A scrubber's steering column has a moulded plastic shell round a steel post, and this part gives one of the shell's screws something to hold. Distances are from the steering axis: a 20 mm shaft turns inside the post; the post's wall lies between 22 and 25 mm and has a 12.25 mm hole; the shell's wall lies between 34 and 39 mm. The screw is M6 × 16 with a 2 mm washer and enters square to the axis. A driver climbing aboard may pull on the shell with 300 N at each screw. There are two per machine, 800 a year.

The screw needs a steel thread beyond the post's own 3 mm wall, and the shell needs support across the 9 mm space behind it. One small boss does both.

It is 12 mm in diameter, to drop into the post's hole with 0.25 mm of play for welding, and 13 mm long. Set with its outer end 0.3 mm short of the shell, it reaches 1.3 mm inside the post and stays 10.7 mm clear of the shaft. Tightening the screw closes that gap and the plastic then bears on steel.

Washer, shell and gap use 7.3 mm of the screw, so 8.7 mm engages in the M6 thread. The thread runs right through, so the screw can't bottom. I turn it from S235 bar, the same steel as the post, with 0.3 mm chamfers.

CAD program (CadQuery, mm):

```python
"""Post boss."""

import cadquery as cq

lead = 0.3

# Ends get a lead-in, outside and in the bore.
result = (
    cq.Workplane("XY")
    .circle(12 / 2)
    .circle(6 / 2)
    .extrude(13)
    .faces("|Z")
    .edges()
    .chamfer(lead)
)
```
